A drone arm that folds down by 100 degrees needs the moving half of its hinge; measure from the point where the arm's axis crosses the joint face, x outward and z up. It holds a 45 mm tube whose end stands at x = 11.5, capped by the 1.5 mm collar of an insert with M4 threads on both sides at x = 38, turns on an 8 mm pin at (-8, -28) in two bushes of 10 mm with 1 mm flanges between ears 30.9 mm apart, takes an 8 mm cross pin at (7, 37) on which a 4 mm latch rod pushes with up to 1,850 N, and supports the shut latch lever from below at z = 27.5, near x = 54. Rotor thrust of 305 N acts upward at x = 460, the folded arm must stop on a flat of the fixed half that lies at z = -26.5 from x = -20.5 inward, an 18 mm cable sleeve passes through the middle, the fixed half's 52 mm joint face has a 45.1 mm recess 4.5 mm deep, and 600 are needed a year for outdoor use.

Thrust gives 305 N × 468 mm = 143 N m about the low pivot. The joint faces take it some 55 mm higher as 2.6 kN. A 55 mm flange stiffens the rim there, but bears no wider than the fixed half's 52 mm face.

At 600 a year, milling from 6061-T6 needs no casting tool, and the main inside corners keep 5.5 or 6.5 mm radii for the cutters. A 52 mm sleeve, 58 mm long, is slit below and drawn onto the tube by two M3 screws; side holes take M4 screws as a positive lock.

The knuckle is 28.6 mm wide, which leaves 0.3 mm of play with both flanges. A heel on it meets the fixed half's flat at 100 degrees. The latch lug is 11 mm wide with a 4.4 mm slot for the rod, so the pin presses on it with 1,850 / (8 × 6.6) = 35 MPa.

The 31 mm cable passage has a rounded mouth, and two 4 mm lips keep the cables from between the closing faces.

CAD program (CadQuery, mm):

```python
"""Outer hinge half."""

import math
import cadquery as cq

CLEAR = {2: 2.2, 3: 3.4, 4: 4.5, 5: 5.5, 6: 6.6}  # ISO 273 clearance holes
TUBE_PLAY = 0.1
LEAD_IN = 0.4
ARM_D = 45
SLEEVE_D = 52
ARM_BORE = ARM_D + TUBE_PLAY
PASSAGE_D = 31
FOLD_STOP = 100
PIVOT = (-8, -28)
EAR_R = 8
KNUCKLE = 14.3
BUSH_D = 10
OUTER_L, OUTER_SEAT, OUTER_SCREW, OUTER_PINCH = 58, 10, 38, (37, 52)
FLANGE_D, FLANGE_L, MOUTH_R = 55, 7, 2
LIP_D, LIP_T, LIP_H, LIP_SPAN = 43, 3, 4, (-6, 15)  # two lips keep the loom from between the closing faces
PINCH_Z, PINCH_HALF, PINCH_BOTTOM, KEEL = -32, 8, -37, -26.5
SLIT = 1.6
SAW_D = 63
SAW_Z = -48
OUTER_SLIT = 43
CORNER_R, RIB_R = 5.5, 6.5  # inside corners, left by 10 and 12 mm cutters
LEVER_PIN = (-9, 34)
EYE_PIN = (7, 37)
BARREL_D = 8
LUG_HALF = 5.5
EYE_R = 6.5
FORK_W = 4.4
FORK_FLOOR = 29
REST_L = 8
REST_Z = LEVER_PIN[1] - EYE_R  # the shut lever lies level on its rest, 10.6 degrees past dead centre


def cross_hole(d, x, z):
    """A hole right through, along y."""
    return cq.Workplane("XZ").center(x, z).circle(d / 2).extrude(60, both=True)


def block(xs, ys, zs):
    size = [abs(b - a) for a, b in (xs, ys, zs)]
    return cq.Workplane("XY").box(*size).translate(tuple(sum(pair) / 2 for pair in (xs, ys, zs)))


def pinch_slit(start, end):
    """The cut of a slitting saw through a sleeve's pinch lug."""
    return (
        cq.Workplane("XZ")
        .center((start + end) / 2, SAW_Z)
        .slot2D(abs(end - start) + SAW_D, SAW_D)
        .extrude(SLIT / 2, both=True)
    )


def pinch_holes(d, places):
    """Clearance on the +y side of a slit, thread on the other."""
    clearance = cq.Workplane("XZ").pushPoints(places).circle(CLEAR[d] / 2).extrude(-15)
    thread = cq.Workplane("XZ").pushPoints(places).circle(d / 2).extrude(15)
    return clearance.union(thread)


def ribbed_sleeve(d, xs, ribs):
    """A length of sleeve with ribs (half width, reach along z) blended into it."""
    sleeve = cq.Workplane("YZ").workplane(offset=xs[0]).circle(d / 2).extrude(xs[1] - xs[0])
    for half, reach in ribs:
        sleeve = sleeve.union(block(xs, (-half, half), (0, reach)))
    return (
        sleeve.edges("|X")
        .filter(lambda e: abs(e.Center().z) > 1 and abs(math.hypot(e.Center().y, e.Center().z) - d / 2) < 0.01)
        .fillet(RIB_R)
    )


def fork_slot(length):
    """The slot through a latch lug, from the hinge's face."""
    return cq.Workplane("YZ").center(0, FORK_FLOOR + 15).slot2D(30, FORK_W, 90).extrude(length)


def arm_bore():
    """The loom's way along x, with a rounded mouth, and the arm's seat with a lead-in chamfer."""
    r, seat_r = PASSAGE_D / 2, ARM_BORE / 2
    return (
        cq.Workplane("XY")
        .moveTo(-1, 0)
        .lineTo(-1, r + MOUTH_R + 0.2)
        .lineTo(0, r + MOUTH_R + 0.2)
        .lineTo(0, r + MOUTH_R)
        .tangentArcPoint((MOUTH_R, r), relative=False)
        .lineTo(OUTER_SEAT, r)
        .lineTo(OUTER_SEAT, seat_r)
        .lineTo(OUTER_L - LEAD_IN, seat_r)
        .lineTo(OUTER_L, seat_r + LEAD_IN)
        .lineTo(OUTER_L, 0)
        .close()
        .revolve(360, (0, 0, 0), (1, 0, 0))
    )


ridge, (px, pz), (ex, ez) = -KEEL, PIVOT, EYE_PIN

# meets the fixed half's flat when folded
fold, rise = math.radians(FOLD_STOP), KEEL - pz
heel = [
    (px - reach * math.cos(fold) - rise * math.sin(fold), pz - reach * math.sin(fold) + rise * math.cos(fold))
    for reach in (math.sqrt(EAR_R**2 - rise**2), 17)
]

# knuckle, heel, keel, pinch lug, the lever's rest and the fork; a corner's third number rounds it
lug = OUTER_PINCH[0] - 6
corners = [
    heel[1],
    (heel[1][0] + 5, heel[1][1]),
    (FLANGE_L, pz - 6),
    (FLANGE_L, KEEL, CORNER_R),
    (lug, KEEL, CORNER_R),
    (lug, PINCH_BOTTOM, 3),
    (OUTER_L, PINCH_BOTTOM, 3),
    (OUTER_L, REST_Z),
    (OUTER_L - REST_L, REST_Z),
    (OUTER_L - REST_L - 3, ridge, CORNER_R),
    (ex + 13, ridge, CORNER_R),
    (ex + 5, ez + EYE_R, 6),
    (0, ez + EYE_R, 6),
]
side = (
    cq.Workplane("XZ")
    .moveTo(0, pz + EAR_R)
    .lineTo(px, pz + EAR_R)
    .threePointArc((px - EAR_R, pz), heel[0])
    .polyline([c[:2] for c in corners], includeCurrent=True)
    .close()
    .extrude(SLEEVE_D, both=True)
)
for x, z, r in [(*heel[0], CORNER_R)] + [c for c in corners if len(c) == 3]:
    side = side.edges(cq.selectors.NearestToPointSelector((x, 0, z))).fillet(r)

# lips
lips = (
    cq.Workplane("YZ")
    .circle(LIP_D / 2)
    .circle(LIP_D / 2 - LIP_T)
    .extrude(-LIP_H)
    .intersect(block((-LIP_H, 0), (-LIP_D, LIP_D), LIP_SPAN))
)

half = (
    ribbed_sleeve(SLEEVE_D, (0, OUTER_L), [(PINCH_HALF, PINCH_BOTTOM), (LUG_HALF, ez + EYE_R)])
    .union(ribbed_sleeve(FLANGE_D, (0, FLANGE_L), [(LUG_HALF, ez + EYE_R), (KNUCKLE, -50)]))
    .union(block((px - EAR_R, 0), (-KNUCKLE, KNUCKLE), (-50, pz + EAR_R)))
    .intersect(side)
    .union(lips)
    .cut(fork_slot(ex + 13))
    .cut(arm_bore())
    .cut(pinch_slit(OUTER_L + SAW_D, OUTER_SLIT))
    .cut(pinch_holes(3, [(x, PINCH_Z) for x in OUTER_PINCH]))
    .cut(cross_hole(BUSH_D, *PIVOT))
    .cut(cross_hole(BARREL_D, *EYE_PIN))
    .cut(cross_hole(CLEAR[4], OUTER_SCREW, 0))
)

result = half
```
